On top of each of a toy drone's four rotors, a removable part keeps two loose blades on their posts. With z 0 at the top of the hub's 3.1 mm central boss, which has a pilot for a 1.4 mm screw with a 2.7 mm head, the posts are about 2.1 mm across at x ±6.3 and stand up to z 0.6. The blades' roots, 6.8 mm wide, swing in the 3 mm below z 0. At 9,000 rpm each blade pulls outward with about 11 N, which the tops of the posts must share with their feet, and the user takes the part off at home with one small screwdriver to change a blade: 800,000 a year.

One screw in the middle is all that the user should have to undo, so something else must stop the cap turning. The posts do that. Their tips enter two sockets, 2.25 mm across and 0.7 mm deep, with a chamfer to find them. The same sockets hold the posts' tops against the blades' 11 N, so that the posts are held at both ends.

The cap is an ABS moulding, an oblong of 20 x 7.2 mm that covers the blades' roots. Its plate is 1.3 mm thick, which leaves 0.6 mm over the sockets. Ribs 0.7 mm wide and 0.5 mm high run round the edge, along the middle and across each post, and stiffen it for little mass. A ring of the same height surrounds the screw's head. The cap seats on the boss, so tightening the screw can't pinch the blades.

CAD program (CadQuery, mm):

```python
"""Hub cap, the same way up as in the brief; its underside, the brief's z 0, lies at z 15 here."""

import cadquery as cq

SCREW_HEAD = 2.7
SCREW_HOLE = 1.6
BLADE_PIVOT = 6.3
HUB_L = 20
HUB_W = 7.2
HUB_PLATE = (10.8, 12)
HUB_GAP = 3
HUB_RIB, HUB_RIB_H, CAP_T = 0.7, 0.5, 1.3
HUB_POST_D, HUB_POST_IN = 2.2, 0.7  # the posts' diameter at their feet, and the depth of their sockets in the cap, which the posts' tips stop 0.1 short of

PIVOTS = [(-BLADE_PIVOT, 0), (BLADE_PIVOT, 0)]
CAP_UNDER = HUB_PLATE[1] + HUB_GAP

face = CAP_UNDER + CAP_T

rib_sketch = (
    cq.Sketch()
    .slot(HUB_L - HUB_W, HUB_W)
    .slot(HUB_L - HUB_W, HUB_W - 2 * HUB_RIB, mode="s")
    .rect(HUB_L - HUB_RIB, HUB_RIB)
    .push(PIVOTS)
    .rect(HUB_RIB, HUB_W - HUB_RIB)
    .reset()
    .circle(SCREW_HEAD / 2 + 0.1 + HUB_RIB)
    .circle(SCREW_HEAD / 2 + 0.1, mode="s")
    .clean()
)
ribs = cq.Workplane("XY", origin=(0, 0, face)).placeSketch(rib_sketch).extrude(HUB_RIB_H)

part = (
    cq.Workplane("XY", origin=(0, 0, CAP_UNDER))
    .slot2D(HUB_L, HUB_W)
    .extrude(CAP_T)
    .union(ribs)
    .pushPoints(PIVOTS)
    .circle((HUB_POST_D + 0.05) / 2)
    .cutBlind(HUB_POST_IN)
    .faces("<Z")
    .edges(cq.selectors.RadiusNthSelector(0))
    .chamfer(0.15)
    .pushPoints([(0, 0)])
    .circle(SCREW_HOLE / 2)
    .cutBlind(CAP_T)
)

result = part
```
